The front wall of a bench-top wafer cleaner's cabinet, 40 a year, keeps hands, water and splashes of dilute ammonia or peroxide from the drives inside, and is in full view. The cabinet is 476 square and 267 high, with corners and shoulders bevelled 26 at 45 degrees; its stainless side panels start 26.7 behind the front face, so this part also closes both front corners. From the middle of its lower outer edge, M4 screws rise through the base plate at x = -170, 0 and 170, 11.5 behind the face; a console of about 1 kg hangs on four M4 screws at x = ±95, 13 and 33 up; its ribbon passes in a snap bush for a 32 hole, 29 up; and a foam gasket, 5 thick and 28.5 to 34.5 behind the face, lies on a ledge 261.9 up and must be squeezed to 3.6.

A visible, wet wall that also closes two corners suits one folded sheet: 304 stainless, 1.5 thick, laser-cut and bent, with no tool of its own for 40 a year. Both corner strips, each with a triangular facet at its top, belong to this sheet, so the only upright weld at each corner is the one to the side panel. The strip's edge stands back 0.7 there, so that the inner edges meet.

An 18 wide sill turns in at the foot and takes three clinch nuts, because 1.5 of sheet would give M4 only two turns of thread. At the top a rim runs in to 35 behind the face. Its underside is 267 - 1.5 = 265.5 up, which leaves the gasket 265.5 - 261.9 = 3.6. The rim's flat part begins 27.2 behind the face, so it covers the gasket's whole width.

The panel is too large to tumble, so its outer edges are broken 0.3 by brush. It is polished after welding.

The part in build123d (millimetres):

```python
"""Front panel."""

from math import atan2, cos, degrees, radians, sin, sqrt, tan
from build123d import *

BACK = (0, 1, 0)
WIDTH, HEIGHT, BEVEL = 476, 267, 26
HALF = WIDTH / 2
SHEET, BEND_R = 1.5, 1.5
EDGE_BREAK = 0.3  # on cut edges of sheet that is too large to tumble
RIM, SILL = 9, 18  # flanges at the top and the bottom
SEAM = 0.7  # a welded edge stands back so far from the corner, so that the inner edges meet
FACET_SEAM, FACET_TIP = 0.3, 2
SILL_HOLES, SILL_HOLE_IN = (-170, 0, 170), 11.5
CONSOLE_SCREWS = [(x, z) for x in (-95, 95) for z in (13, 33)]
RIBBON_HOLE_D, RIBBON_HOLE_Z = 32, 29
METRIC = {2: (0.4, 2.4, 3.8, 1.5, 4, 1.6), 3: (0.5, 3.4, 5.5, 2.5, 5.5, 2.4), 4: (0.7, 4.5, 7, 3, 7, 3.2), 5: (0.8, 5.5, 8.5, 4, 8, 4.7),
          6: (1, 6.6, 10, 5, 10, 5.2), 8: (1.25, 9, 13, 6, 13, 6.8)}
CLINCH = {3: (4.2, 6.3, 1.5), 4: (5.4, 7.9, 2), 8: (10.5, 12.7, 5.5)}  # hole, body, height
STANDING = (Align.CENTER, Align.CENTER, Align.MIN)
CUT = Mode.SUBTRACT


def polar(r, angle):
    return r * cos(radians(angle)), r * sin(radians(angle))


def facing(at, way):
    """The place whose z axis points that way."""
    return Location(Plane(at, z_dir=way))


def disc(d, z0, z1, at=((0, 0),), mode=Mode.ADD):
    with Locations(*[(x, y, z0) for x, y in at]):
        Cylinder(d / 2, z1 - z0, align=STANDING, mode=mode)


def bore(d, z0, z1, at=((0, 0),)):
    disc(d, z0, z1, at, CUT)


def block(x0, x1, y0, y1, z0, z1, mode=Mode.ADD):
    with Locations((x0, y0, z0)):
        Box(x1 - x0, y1 - y0, z1 - z0, align=Align.MIN, mode=mode)


def peg(d, length, way, *starts, mode=Mode.ADD):
    with Locations(*[facing(start, way) for start in starts]):
        Cylinder(d / 2, length, align=STANDING, mode=mode)


def drill(d, depth, way, *starts):
    peg(d, depth, way, *starts, mode=CUT)


def prism(corners, z0, z1, plane=Plane.XY, mode=Mode.ADD):
    with BuildSketch(plane.offset(z0)) as outline:
        Polygon(*corners, align=None)
    extrude(outline.sketch, z1 - z0, dir=plane.z_dir, mode=mode)


def setback(angle):
    """From the corner of a bend's outer faces to where its radius begins."""
    return (BEND_R + SHEET) * tan(radians(angle / 2))


def folded(corners, z0, z1, plane):
    """Bent sheet whose outer face runs through the corners, turning right at each."""
    outer = [Vector(*corner) for corner in corners]
    normals = [(b - a).normalized().rotate(Axis.Z, -90) for a, b in zip(outer, outer[1:])]
    inner = [p + (m + n) * (SHEET / (1 + m.dot(n))) for p, m, n in zip(outer, normals[:1] + normals, normals + normals[-1:])]
    with BuildSketch(plane.offset(z0)) as section:
        Polygon(*inner, *outer[::-1], align=None)
        for line, radius in ((outer, BEND_R + SHEET), (inner, BEND_R)):
            fillet([section.vertices().sort_by_distance(p)[0] for p in line[1:-1]], radius)
    extrude(section.sketch, z1 - z0, dir=plane.z_dir)


def deburred(blank, *holes):
    """The panel with its edges broken on the outside: round its outline, and at the holes of those diameters."""
    with BuildPart() as panel:
        add(blank)
        borders = {face: face.outer_wire().edges() for face in panel.faces()}
        skin = [panel.faces().filter_by_position(Axis.Y, -0.1, 0.1).sort_by(SortBy.AREA)[-1]]
        for face in skin:  # on round the bends
            for edge in borders[face]:
                skin += [other for other, border in borders.items()
                         if edge in border and other not in skin and other.normal_at(edge @ 0.5).get_angle(face.normal_at(edge @ 0.5)) < 1]
        edges = [edge for face in skin for edge in borders[face]]
        outline = ShapeList(edge for edge in edges if edges.count(edge) == 1 and edge.length > RIM)
        rims = [edge for edge in skin[0].edges() if edge.is_closed and round(2 * edge.radius, 2) in holes]
        if rounds := outline.filter_by(GeomType.CIRCLE) + rims:
            chamfer(rounds, EDGE_BREAK)  # runs on along the sides of windows and slots
        for face in skin:
            for edge in outline.filter_by(GeomType.LINE):
                if edge in borders[face] and panel.part.is_inside(edge.center(), 0.01):
                    with Locations(Plane(edge.center(), x_dir=face.normal_at(edge.center()), z_dir=edge.tangent_at())):
                        Box(EDGE_BREAK * sqrt(2), EDGE_BREAK * sqrt(2), edge.length, rotation=(0, 0, 45), mode=CUT)
    return panel.part


def wall_section(sill):
    return [(SILL, 0)] * sill + [(0, 0), (0, HEIGHT - BEVEL), (BEVEL, HEIGHT), (BEVEL + RIM, HEIGHT)]


def wall(half_width, sill=True, gap=0):
    """Wall, shoulder and mitred rim."""
    folded(wall_section(sill), -half_width, half_width, Plane.YZ)
    start, end, below = BEVEL + setback(45), BEVEL + RIM, setback(45) / sqrt(2)
    top_bend = [(BEVEL - below + y, HEIGHT - below + z) for y, z in ((-2, 2), (2, -2), (RIM, -2), (RIM, 2))]
    for side in (-1, 1):
        prism([(side * (HALF - start - gap), start), (side * (HALF - end - gap), end), (side * HALF, end), (side * HALF, start)], HEIGHT - 3, HEIGHT, mode=CUT)
        if gap:
            prism(top_bend, *sorted((side * (HALF - start - gap), side * HALF)), Plane.YZ, CUT)
    if sill:
        bore(CLINCH[4][0], 0, SHEET, [(x, SILL_HOLE_IN) for x in SILL_HOLES])


def corner_strips(sill=True):
    """Both upright corners, each with its triangular facet folded in at the top."""
    edge, strip, slant, knee = HALF - BEVEL, BEVEL * sqrt(2), BEVEL * sqrt(1.5), HEIGHT - BEVEL
    lean = degrees(atan2(1, sqrt(2)))
    with BuildPart(mode=Mode.PRIVATE) as corner:
        folded([(HALF - SEAM / sqrt(2), BEVEL - SEAM / sqrt(2)), (edge, 0), (edge - 5, 0)], 0, knee - setback(45), Plane.XY)
        if sill:  # a relief parts this bend from the sill's
            with Locations(Pos(edge, 0) * Rot(0, 0, 45)):
                block(-RIM, setback(45), -RIM, RIM, 0, setback(90), CUT)
        middle = Vector(HALF - BEVEL / 2, BEVEL / 2, knee)
        across = Plane(middle, x_dir=(-1, 1, 0), z_dir=(1, 1, 0))
        folded([(0, -5), (0, 0), polar(slant - FACET_TIP, 90 - lean)], setback(45) - strip / 2, strip / 2 - SEAM, across)
        facet = Plane(middle, x_dir=(1, 1, 0), z_dir=(1, -1, 1))
        root, tip = setback(lean), slant - 2 * FACET_SEAM
        for side in (-1, 1):
            prism([(side * (tip - root) / sqrt(3), root), (0, tip), (side * strip, tip), (side * strip, root)], -2, 1, facet, CUT)
    add(corner.part)
    add(corner.part.mirror(Plane.YZ))


def front_blank():
    with BuildPart() as panel:
        wall(HALF - BEVEL - setback(45))
        corner_strips()
        drill(METRIC[4][1], SHEET, BACK, *[(x, 0, z) for x, z in CONSOLE_SCREWS])
        drill(RIBBON_HOLE_D, SHEET, BACK, (0, 0, RIBBON_HOLE_Z))
    return panel.part


result = deburred(front_blank())
```
